- One fixed axle is wanted for two places in a chain hoist arm, two per machine, 80 a year.
- Place A, idler: two needle bearings without inner rings, 20 bore, 20 long, centred 19 each side of the middle. The supporting walls are 64 apart inside; one is 6 thick, the other 14.
- Place B, chain anchor: one such bearing in the middle, between lugs 12 thick and 40 apart.
- All supports have reamed 20 mm holes.
- In both places a plate 5 thick lies on one outer face, with a straight edge 7.2 from the axis. It must stop the pin sliding and turning.
- Chain pull reaches 17.2 kN at stall, which puts 23 kN on the idler.
- Greased, indoors. Fitters draw it out by hand.

The needles run straight on the pin, so it must be hard and smooth. I take hardened shafting, faced to length. The pin is 20 h6, from 19.987 to 20.000 across, as these bearings want; the program draws it at 19.99. A pin of 19.96 would slide in more freely, but it is 0.027 under the lower limit: the bearings would run loose, with the load on fewer needles. The shafting is sold to h6, so it needs no grinding, and it still slides through holes reamed to H7.

The idler sets the strength: half of 23 kN, 20 mm from a bearing's middle to the middle of the thicker wall, on a 784 mm³ section gives about 290 MPa. That suits this steel.

One length of 100 serves both places. It passes the idler's 84 mm of supports with 6 to spare on the far side, and sticks out 26 at the anchor, which does no harm and saves a second part.

A slot 5.4 wide and 3 deep takes the 5 mm plate. Its flat stops the pin turning, and its sides stop it sliding. Beyond it 4.8 mm of full pin remains. Both ends have a 1 mm chamfer to enter the bearings.

CAD program (OpenSCAD, mm):

```openscad
// Axle pin. z = 0 is the face that the keeper lies on.

$fn = 96;

// axle pins of idler and anchor
PIN_L = 100;
PIN_SLOT_AT = 5;
PIN_FLAT = 7;
KEEPER_T = 5;
SHAFT = 20;
SHAFT_PLAY = 0.01;  // keeps the pin within 20 h6, 19.987 to 20.000, for the needles; shafting as bought, not ground

top = KEEPER_T + PIN_SLOT_AT;

module rod(d, z0, z1, edge) {
    // Half section (radius, z) to revolve about z.
    rotate_extrude()
        polygon([
            [0, z0],
            [d / 2 - edge, z0],
            [d / 2, z0 + edge],
            [d / 2, z1 - edge],
            [d / 2 - edge, z1],
            [0, z1]
        ]);
}

module pin() {
    difference() {
        rod(SHAFT - SHAFT_PLAY, top - PIN_L, top, 1);
        translate([-PIN_FLAT - SHAFT / 2, 0, KEEPER_T / 2])
            cube([SHAFT, SHAFT, KEEPER_T + 0.4], center = true);
    }
}

pin();
```
